Behind the battery opening in a rover's 2 mm deck stands a post that the suspension pushes rearward. The deck's free edge along the opening is then squeezed lengthwise and could buckle. This part stops that, from below.

Distances run rearward from the opening's rear edge, and sideways from the centre line:
- Opening: 410 mm wide.
- Post: on the centre line at 50 mm, pushing with up to 1.8 kN in the deck's plane.
- M4 screw ends at 9 mm stand 3 mm below the deck.
- Nuts of 8.7 mm diameter under the deck begin at 30 mm.
- The side walls' flanges begin 240 mm from the centre line.
- Leads cross 21 mm below the deck.
- The deck is aluminium sheet and is fitted as one unit with this part. One a year.

A flat strip would add little against buckling out of the deck's plane, so I fold an angle: 16 x 16 mm in 2.5 mm sheet, with one leg against the deck and one hanging down. It is laser cut and bent once from 5052-H32, which folds without cracking at an inside radius of one thickness.

The room sets its place. The upright leg stands 13 mm behind the opening, 2 mm clear of the screw ends. The flat leg ends at 29 mm, just short of the nuts. Hanging 16 mm, it leaves the leads about 5 mm.

It is 450 mm long, so it runs 20 mm past each corner of the opening into unbroken sheet. Six 4.1 mm rivet holes lie 10 mm behind the fold, 85 to 90 mm apart, and tie the edge down along its whole length.

CAD program (FreeCAD, mm):

```python
"""Deck stiffener. An angle under the deck, behind the battery opening (HATCH_Y), whose rear edge the post's push puts in compression.

x = 0 is the centre line, +y points rearward and +z up. The opening's rear edge lies at y = 256, the deck's underside at z = 486.
"""

import math
import FreeCAD as App
import Part
from FreeCAD import Vector


RIVET_HOLE = 4.1
DECK_Z = 488
SKIN = 2
WALL = 2.5
CEILING_Z = DECK_Z - SKIN
HATCH_Y = (62, 256)
STIFFENER_Y, STIFFENER_LEG, STIFFENER_HALF = HATCH_Y[1] + 13, 16, 225
STIFFENER_RIVETS = [(x, HATCH_Y[1] + 23) for x in (-215, -130, -45, 45, 130, 215)]


def strip(y, z, leg, thickness):
    """The section of a bent sheet with its outer corner at (y, z), with an inside radius of one thickness."""
    def point(across, down):
        return Vector(-STIFFENER_HALF, y + across, z - down)

    bend = 2 * thickness
    outer = bend * (1 - math.sqrt(0.5))
    inner = bend - thickness * math.sqrt(0.5)
    end = bend + thickness * 0  # both arcs share their centre
    edges = [
        Part.LineSegment(point(leg, 0), point(end, 0)),
        Part.Arc(point(end, 0), point(outer, outer), point(0, end)),
        Part.LineSegment(point(0, end), point(0, leg)),
        Part.LineSegment(point(0, leg), point(thickness, leg)),
        Part.LineSegment(point(thickness, leg), point(thickness, end)),
        Part.Arc(point(thickness, end), point(inner, inner), point(end, thickness)),
        Part.LineSegment(point(end, thickness), point(leg, thickness)),
        Part.LineSegment(point(leg, thickness), point(leg, 0)),
    ]
    return Part.Face(Part.Wire([edge.toShape() for edge in edges]))


angle = strip(STIFFENER_Y, CEILING_Z, STIFFENER_LEG, WALL).extrude(Vector(2 * STIFFENER_HALF, 0, 0))
for x, y in STIFFENER_RIVETS:
    angle = angle.cut(Part.makeCylinder(RIVET_HOLE / 2, WALL, Vector(x, y, CEILING_Z - WALL)))

result = angle
Part.show(result)
```
